Design the plain upright for the handrail frame of an indoor cart. Two per cart makes 400 a year.

It stands between two horizontal pipes whose axes are 350 and 1,135 mm above the floor. Bought clamps hold it at both ends. Their sockets take a 28 mm round and begin 27 mm from the horizontal pipe's axis; the lower one grips up to 46 mm from that axis.

At 755 mm another clamp hooks onto the upright's side and carries a rail. Its jaws need a dovetail rib, 11 mm wide at the tip and 9 at the root, standing out from a 24 mm core. The clamp may face any of four directions at right angles.

People push the cart by the top rails with up to 300 N, shared by four uprights. The surface is touched all day.

The clamps settle the outside: 28 mm over four dovetail ribs at right angles. The sockets settle the length, 1,135 − 350 − 2 × 27 = 731 mm. What remains is the material and the wall.

I use an extruded 6063-T6 pipe with a 20.6 mm bore, which leaves 1.7 mm between the ribs and 3.7 mm through them. Extrusion gives the ribs along the whole length, so the side clamp can sit at any height.

Each upright takes 75 N at the top. From the lower clamp's mouth the lever is 739 mm, so the moment is 55 N m. With a section modulus of about 1,040 mm³ that is 53 MPa, against at least 170 MPa at yield. As a free cantilever it would give about 10 mm; the rails reduce that.

It is sawn square and anodised for handling. It needs no holes, as every joint is a clamp.

The part in CadQuery (millimetres):

```python
"""Post. It runs along z, with the origin at mid-length, 742.5 mm above the floor."""

from math import sqrt
import cadquery as cq

PIPE_R, VALLEY_R, BORE_R = 14, 12, 10.3
RIB_TIP, RIB_ROOT = 5.5, 4.5  # half widths
SOCKET = 27  # from the crossing pipe's axis to the end of the held pipe
LOW_Z = 270
LEVEL = 80
TOP_Z = 1135
UP_Z = LOW_Z + LEVEL
POST_PIPE = TOP_Z - UP_Z - 2 * SOCKET

RIB_TIP_AT, RIB_ROOT_AT = sqrt(PIPE_R**2 - RIB_TIP**2), sqrt(VALLEY_R**2 - RIB_ROOT**2)
VALLEY_AT = VALLEY_R * sqrt(0.5)  # x and y of the middle of a valley

section = cq.Workplane("XY", origin=(0, 0, -POST_PIPE / 2)).moveTo(RIB_ROOT_AT, -RIB_ROOT)
for c, s in ((1, 0), (0, 1), (-1, 0), (0, -1)):  # cosine and sine of each rib's angle
    tip_start, tip_mid, tip_end, root_end, valley_mid, valley_end = [
        (c * x - s * y, s * x + c * y)
        for x, y in (
            (RIB_TIP_AT, -RIB_TIP),
            (PIPE_R, 0),
            (RIB_TIP_AT, RIB_TIP),
            (RIB_ROOT_AT, RIB_ROOT),
            (VALLEY_AT, VALLEY_AT),
            (RIB_ROOT, RIB_ROOT_AT),
        )
    ]
    section = (
        section.lineTo(*tip_start)
        .threePointArc(tip_mid, tip_end)
        .lineTo(*root_end)
        .threePointArc(valley_mid, valley_end)
    )

result = section.close().moveTo(0, 0).circle(BORE_R).extrude(POST_PIPE)
```
